Inside the lifting column of a treatment bed, a steel tube of 38 mm outside diameter and 3.5 mm wall pushes the column's head up, and this part ends the tube and fastens it to the head. The head is a flat plate, 12 mm thick, with two countersunk 9 mm holes 11 mm either side of the tube's axis; at the bottom of the travel the lifting screw comes to within 18 mm of that plate, and the surrounding hollow is 84 × 78 mm. The push is 6 kN, 8 kN at peak, and the nut below tries to turn the tube with 11 N·m; the yearly need is 120.

Thrust passes straight through the cap into the head plate, so it is simply squeezed: 6,000 N on the tube's 379 mm² end is 16 MPa. A laser-cut disc of S235 is enough, and it welds to the steel tube.

The diameter of 50 mm leaves a 6 mm ledge round the tube for the weld. The thickness of 12 mm gives the M8 threads one and a half diameters and stays 6 mm clear of the lifting screw at the bottom stop.

There are two threads rather than one in the middle. A single central screw could work loose under the nut's torque; two, 22 mm apart, take it as a couple of 500 N each. They are drilled and tapped in a jig.

The model, in build123d:

```python
"""Thrust cap."""

from collections import namedtuple
from build123d import *

THRUST_CAP_T = 12
THRUST_SCREW_X = 11
THREAD_PITCH = {3: 0.5, 4: 0.7, 5: 0.8, 6: 1, 8: 1.25, 10: 1.5, 16: 2}
Z = Vector(0, 0, 1)
SIDES = (-1, 1)
LOW, HIGH = (Align.CENTER, Align.CENTER, Align.MIN), (Align.CENTER, Align.CENTER, Align.MAX)
Bore = namedtuple("Bore", "kind at way d depth blind sink", defaults=(False, 0))


def tapped(m, start, way, depth, blind=False):
    return Bore("tap", Vector(start), way, m, depth, blind)


def core_of(bore):
    """The drill under a hole, and how deep its full diameter goes."""
    if bore.kind != "tap":
        return bore.d, bore.depth
    pitch = THREAD_PITCH[bore.d]
    return round(bore.d - pitch + 0.01, 1), bore.depth + 3 * pitch * bore.blind


def drill(bores):
    """Cuts a piece's holes, with their countersinks and drill points, from the part being built."""
    for bore in bores:
        core, depth = core_of(bore)
        with Locations(Plane(bore.at, z_dir=-bore.way)):
            Cylinder(bore.d / 2, bore.depth, align=HIGH, mode=Mode.SUBTRACT)
            if bore.sink:
                Cone(bore.d / 2, bore.sink / 2, (bore.sink - bore.d) / 2, align=HIGH, mode=Mode.SUBTRACT)
            if bore.blind:
                Cylinder(core / 2, depth, align=HIGH, mode=Mode.SUBTRACT)
                with Locations((0, 0, -depth)):
                    Cone(0, core / 2, 0.3 * core, align=HIGH, mode=Mode.SUBTRACT)


THRUST_CAP = [tapped(8, (s * THRUST_SCREW_X, 0, THRUST_CAP_T), -Z, THRUST_CAP_T) for s in SIDES]  # two screws, to bear the nut's torque

with BuildPart() as cap:
    Cylinder(25, THRUST_CAP_T, align=LOW)
    drill(THRUST_CAP)

result = cap.part
```
